- Takes the drive from a tiny servo motor to the first wheel of its gearbox.
- Motor shaft: 0.8 mm, with a knurl 0.87 across on its last 1.4 mm. It ends 2.1 above the motor's front face, which is the datum (z = 0). The motor's nose ends at z = 0.5.
- Wheel: 26 teeth, module 0.3, 20 degrees, shifted in by 0.86, soft stainless steel, 4.85 away, at z = 1.3 to 1.9. Ratio 3.71 to 1.
- Up to 4.7 mN m and 35,000 rpm, in both directions, greased.
- Housing: a round room 3.2 across, with its ceiling at z = 2.3.
- 50,000 pieces a year.

Seven teeth give the ratio at the smallest diameter. They are shifted out by 0.55, which thickens their roots and leaves 0.44 of metal round the bore. The tips are at 2.95, so the pinion turns in its room with 0.12 to spare all round.

The tooth force is only 4.7 mN m / 1.03 mm = 4.6 N, so brass is strong enough. It also lets the shaft's knurl bite: the bore is a plain 0.8, and the 0.87 knurl cuts its own grip. A key or a set screw would find too little metal in a rim of 0.44.

The pinion is 1.45 long, though the wheel is only 0.6 thick. The extra length is for the grip on the knurl. Pressed on to z = 0.7, it clears the motor's nose by 0.2 and the ceiling by 0.15. It is turned and hobbed from bar.

The model, in FreeCAD:

```python
"""Motor pinion. Its z = 0 is the end towards the motor, 0.7 above the motor's front face."""

import math
import FreeCAD as App
import Part
from FreeCAD import Vector

MODULE = 0.3
STAGE_1 = (7, 26, 4.85, 0.08, 0.05)
PRESSURE_ANGLE = 20
SHIFT = 0.55


def pinion_d(stage):
    return MODULE * (stage[0] + 2 + 2 * SHIFT) - stage[3]


MOTOR_PINION_L = 1.45
MOTOR_SHAFT_D = 0.8


def polar(r, degrees):
    return Vector(r * math.cos(math.radians(degrees)), r * math.sin(math.radians(degrees)), 0)


def spline(points):
    curve = Part.BSplineCurve()
    curve.interpolate(points)
    return curve.toShape()


def involute_outline(teeth, shift, tip_d, thinner=0.0):
    """Involute teeth with the first on +X, thinner by so much on the pitch circle."""
    alpha, pitch_r = math.radians(PRESSURE_ANGLE), MODULE * teeth / 2
    base_r, tip_r, root_r = pitch_r * math.cos(alpha), tip_d / 2, pitch_r - MODULE * (1.25 - shift)
    half = (MODULE * (math.pi / 2 + 2 * shift * math.tan(alpha)) - thinner) / (2 * pitch_r) + math.tan(alpha) - alpha
    rolls = [math.sqrt(max((r / base_r) ** 2 - 1, 0)) for r in (root_r, tip_r)]
    steps = [rolls[0] + (rolls[1] - rolls[0]) * math.sqrt(k / 4) for k in range(5)]
    flank = [(base_r * math.hypot(1, t), math.degrees(half - t + math.atan(t))) for t in steps]
    foot, pitch, edges = flank[0][1], 360 / teeth, []
    for at in (k * pitch for k in range(teeth)):
        rising = [polar(r, at - a) for r, a in flank]
        falling = [polar(r, at + a) for r, a in reversed(flank)]
        roots = [polar(root_r, at + a) for a in (-foot, foot, pitch / 2, pitch - foot)]
        if root_r < base_r:
            edges.append(Part.LineSegment(roots[0], rising[0]).toShape())
        edges.append(spline(rising))
        edges.append(Part.Arc(rising[-1], polar(tip_r, at), falling[0]).toShape())
        edges.append(spline(falling))
        if root_r < base_r:
            edges.append(Part.LineSegment(falling[-1], roots[1]).toShape())
        edges.append(Part.Arc(*roots[1:]).toShape())
    return Part.Face(Part.Wire(edges))


def pinion_outline(stage):
    return involute_outline(stage[0], SHIFT, pinion_d(stage))


pinion = pinion_outline(STAGE_1).extrude(Vector(0, 0, MOTOR_PINION_L))
pinion = pinion.cut(Part.makeCylinder(MOTOR_SHAFT_D / 2, MOTOR_PINION_L))

result = pinion
Part.show(result)
```
